Two screen arms swing on a vertical steel pole, 34.8 mm thick as ground and about 35 mm once coated, and a piece above them, 100 a year, must keep them from lifting off and limit the swing of the upper arm. That arm carries an upright 5 mm steel pin, 29 mm from the pole's axis, which rises beside the piece and must stop 45 degrees forward and 30 degrees back from straight out to the left. Someone pushing the screen with 120 N, 0.6 m out, drives the pin against its stop; the pole has a 5.2 mm cross hole running left to right, 5 mm above the piece's underside.

The push is 120 N x 0.6 m = 72 N m, or 2.5 kN at the pin. A clamped ring would creep round under that, so I key it to the pole with a hardened 5 mm cross pin. Its shear is 72 N m / 34.8 mm = 2.1 kN on 19.6 mm², about 105 MPa, which such a pin takes easily.

The ring is 48 mm across and 10 mm high, with a 35.1 mm bore that slides over the coat. The stop pin's inner side runs at 26.5 mm, so it clears the ring by 2.5 mm. Two lugs reach out to 33 mm, past the pin's outer side, one in front and one behind. Their flanks lie 5 degrees beyond the wanted angles, because the pin touches with its side and not with its axis.

I make the free sectors the same left and right. Front and rear differ, so the ring must go on with the wider swing forward. Lugs and ring are milled from one piece of 6061, with roots rounded at 4.2 mm.

The model, in CadQuery:

```python
"""Top ring."""

import math
import cadquery as cq

LEAD_IN = 0.5
POLE_D = 35
POLE_PLAY = 0.1
COLLAR_D = 48
RING_H = 10
SHOULDER_RANGE = (-45, 30)
SHOULDER_PIN_R = 29
STOP_LUG_R = 33
STOP_PIN_D = 5
STOP_PIN_HOLE = 4.98


def polar(radius, angle):
    return radius * math.cos(math.radians(angle)), radius * math.sin(math.radians(angle))


def from_axis(edge):
    return math.hypot(edge.Center().x, edge.Center().y)


def stop_lugs():
    """A ring with a lug in front and one behind; a link's stop pin swings between their flanks"""
    beside = math.degrees(math.asin((STOP_PIN_D / 2 + 0.05) / SHOULDER_PIN_R))
    front, back = SHOULDER_RANGE[0] - beside, SHOULDER_RANGE[1] + beside
    corners = [(0, 0), *(polar(2 * STOP_LUG_R, angle) for angle in (front, 0, back))]
    core = cq.Workplane("XY").circle(COLLAR_D / 2).extrude(RING_H)
    free = cq.Workplane("XY").polyline(corners).close().extrude(RING_H).cut(core)
    lugs = cq.Workplane("XY").circle(STOP_LUG_R).extrude(RING_H).cut(free).cut(free.mirror("YZ"))
    return (
        lugs.edges("|Z")
        .filter(lambda e: from_axis(e) < COLLAR_D / 2 + 1 and abs(e.Center().y) > 1)
        .fillet(4.2)
        .edges("|Z")
        .filter(lambda e: from_axis(e) > STOP_LUG_R - 1)
        .fillet(1.5)
    )


bore = POLE_D + POLE_PLAY
collar = stop_lugs().cut(cq.Workplane("XY").circle(bore / 2).extrude(RING_H))
collar = (
    collar.edges("%CIRCLE")
    .filter(lambda e: abs(e.radius() - bore / 2) < 0.01)
    .chamfer(LEAD_IN)
)
stop_pin = (
    cq.Workplane("YZ", origin=(-COLLAR_D / 2, 0, RING_H / 2))
    .circle(STOP_PIN_HOLE / 2)
    .extrude(COLLAR_D)
)

result = collar.cut(stop_pin)
```
